- Coloured round cap on each side of a toy robot's head, in another colour than the head.
- The head is two shells that meet in a plane through the cap's axis and close round it.
- Together they form a round pocket 17.4 mm across. Its floor, the datum, is a wall 1.2 mm thick with a 12.2 mm hole in the middle.
- Outward the cap may stand up to 5 mm above the datum. Inward there is 5 mm of room behind the wall.
- A child may pull it with 70 N. It may turn in its seat.
- No screws or glue: the line has only the moment when the shells close.
- 400,000 a year, left and right alike.

Since the shells close round the cap, it can hold itself. A 12 mm neck passes the hole, and a 14.6 mm flange behind the wall cannot come out. The groove between foot and flange is 1.4 mm wide, for a wall of 1.2 mm.

At 70 N the neck's wall, 1.13 mm at its thinnest, has 38 mm² in tension: 1.8 MPa. ABS is ample and takes the colour in the pellet.

Outside, the cap tapers from a 17.2 mm foot to a 12.8 mm face, which gives fingers little to grip. The face has a dish 8.2 mm across and 0.7 mm deep, with rounded edges. A 9.6 mm bore from behind leaves 1.2 mm under the dish, so the dish does not sink. The ring round it stays solid, up to 2.8 mm thick, and can sink a little, alike all round. The first mouldings will show how much; a fine texture in the mould can hide it.

The groove is an undercut, so the mould needs slides there. In return no ear needs a screw. The piece is fully round and fits either side in any position.

The part in build123d (millimetres):

```python
"""Ear. Its face lies at z = 0 and z runs into the head; the pocket's floor, the datum, is at z = 3.6."""

from build123d import *

GAP = 0.1  # by which each side of the groove slopes open toward its rim
RIB = 1.2
EAR_FACE_D, EAR_FOOT_D, EAR_H, EAR_DISH_D, EAR_DISH = 12.8, 17.2, 3.5, 8.2, 0.7
EAR_NECK_D, EAR_FLANGE_D = 12, 14.6
GROOVE, FLANGE = 1.4, 1.1  # the groove's width and the flange's thickness, both at the neck


def turned(*runs, axis=Axis.Z, angle=360):
    """A body of revolution about z from (radius, z), or about x from (x, radius). A point is a corner, a list of points a smooth curve."""
    place = lambda p: Vector(0, *p) if axis == Axis.Z else Vector(*p, 0)
    runs = [[place(p) for p in (run if isinstance(run, list) else [run])] for run in runs]
    lines = [Edge.make_line(a[-1], b[0]) for a, b in zip(runs, runs[1:] + runs[:1]) if a[-1] != b[0]]
    return Solid.revolve(Face(Wire(lines + [Edge.make_spline(run) for run in runs if len(run) > 1])), angle, axis)


def grooved(high, neck_d, flange_d, bore_d, floor):
    """The hidden end of a cap that the seam traps, as corners from its seat to its axis."""
    return [(neck_d / 2, high), (neck_d / 2, high + GROOVE), (flange_d / 2, high + GROOVE + GAP), (flange_d / 2, high + GROOVE + FLANGE), (bore_d / 2 + 0.1, high + GROOVE + FLANGE), (bore_d / 2, floor), (0, floor)]


with BuildPart() as ear:
    face = [(0, EAR_DISH), (EAR_DISH_D / 2 - 0.4, EAR_DISH), (EAR_DISH_D / 2, 0), (EAR_FACE_D / 2, 0), (EAR_FOOT_D / 2, EAR_H - 0.6), (EAR_FOOT_D / 2, EAR_H - GAP)]
    add(turned(*face, *grooved(EAR_H, EAR_NECK_D, EAR_FLANGE_D, EAR_NECK_D - 2 * RIB, EAR_DISH + RIB)))
    fillet(ear.edges().filter_by(GeomType.CIRCLE).group_by(Axis.Z)[0], 0.5)

result = ear.part
```
